Rain and spray must not get through the seam round a drone's nose. The seam is a level 3 mm gap between an upper hood, which is lifted off for service, and a lower shell that stays on. Both walls are 2.5 mm thick.

In plan the shells are 266 mm wide with a straight front and 12 mm corners. Measured from the line where your part begins on each side, the front lies 189 mm ahead. Inside, a metal tray comes within 7.5 mm of the shells' outer face, and at the gap's lower edge two bent brackets under the tray come within 5.3 mm. Above the gap the walls lean inward by 3°, below it by 7° at the sides and 10° in front.

There is no load beyond splashing, washing and the hood being set down on it. Sun and farm chemicals reach it all day. Please allow for 1,500 a year.

I fill the gap and cover it with one T-section. The web is 3 mm thick and reaches 5 mm inward: past the 2.5 mm walls, but still 2.5 mm short of the tray. It clears the brackets' bend by only 0.2 mm, measured on the slant, though a touch there does the rubber no harm. The outer lip is 15 mm high and 3 mm thick, so it laps each shell by 6 mm. An upright lip wouldn't keep rain out: the hood leans away from it and would leave a 0.4 mm gap at the top, where water would run in behind and lie against a joint that nothing squeezes. So the lip leans inward from the web up, by 1.5 mm at its top edge, and has a 2.5 mm bevel inside, whose mouth lets the hood's rim in with 0.7 mm to spare on each side, and stands 1 mm off the hood once it is down. At the bevel's foot the lip has come in by 0.9 mm and the hood by 0.3 mm, so the lip presses on the hood by about 0.6 mm. The little water that the bevel catches lies against this pressed line and spills outward over the lip, past the seam. Below the web the lip is upright and stands off the shell, 0.9 mm at the sides and 1.3 mm in front, but that gap drains downward and the glue under the web closes it.

The corners settle the process. A straight extruded strip bent round a 12 mm radius would have to shorten its web to a 7 mm radius inside, and it would buckle. So the whole U is compression moulded in its final shape, with corners of 7 mm at the web and 15 mm outside. The lip's flat sides and the plain section part easily in two mould halves, and the leaning edge is soft enough to spring off its core.

EPDM stands sun and weather. The band is glued to the lower shell only, with the web's underside on the shell's rim, so the hood lifts off and is pressed back down onto the web.

The part in CadQuery (millimetres):

```python
"""Nose band."""

import cadquery as cq

BODY_HALF = 133
NOSE_Y = -402
SHELL_EDGE = 12
SEAM_GAP = 3
BAND_HEIGHT, BAND_THICK, BAND_WEB = 15, 3, 5
LIP_LEAN, BEVEL, MOUTH = 1.5, 2.5, 0.6  # the mouth is measured from the shells' face at the seam: 1 mm off the leaning hood
ROOT = (190, 195, 10)  # only the 195 is used: the band begins 18 mm ahead of it, and is drawn with that line at y = 0
BAND_START = ROOT[1] + 18
length = -NOSE_Y - BAND_START
WEB_TOP, LIP_TOP = SEAM_GAP / 2, BAND_HEIGHT / 2
THROAT = LIP_LEAN * (LIP_TOP - BEVEL - WEB_TOP) / (LIP_TOP - WEB_TOP)  # the lean at the bevel's foot, which presses on the hood

# The lip above the web: distance outside the shells' face, height
LIP_OUTSIDE = [(BAND_THICK, WEB_TOP), (BAND_THICK - LIP_LEAN, LIP_TOP)]
LIP_INSIDE = [(0, WEB_TOP), (-THROAT, LIP_TOP - BEVEL), (MOUTH, LIP_TOP)]


def outline(out):
    """The shells' outline, moved outwards."""
    return (
        cq.Sketch()
        .rect(2 * (BODY_HALF + out), 2 * (length + out))
        .vertices()
        .fillet(SHELL_EDGE + out)
    )


def lip(out_and_up):
    """A solid through the outlines at their heights."""
    sections = [outline(out).moved(cq.Location((0, 0, z))) for out, z in out_and_up]
    return cq.Workplane("XY").placeSketch(*sections).loft(ruled=True)


band = lip(LIP_OUTSIDE).cut(lip(LIP_INSIDE))
for foot, inside in ((-BAND_HEIGHT / 2, 0), (-SEAM_GAP / 2, BAND_WEB)):  # the upright lip below, and the web
    plane = cq.Workplane("XY", origin=(0, 0, foot))
    ring = (
        plane.placeSketch(outline(BAND_THICK))
        .extrude(WEB_TOP - foot)
        .cut(plane.placeSketch(outline(-inside)).extrude(WEB_TOP - foot, combine=False))
    )
    band = band.union(ring)

# Only the front half is kept
behind = cq.Workplane("XY").box(3 * BODY_HALF, 2 * length, 2 * BAND_HEIGHT, centered=(True, False, True))
result = band.cut(behind)
```
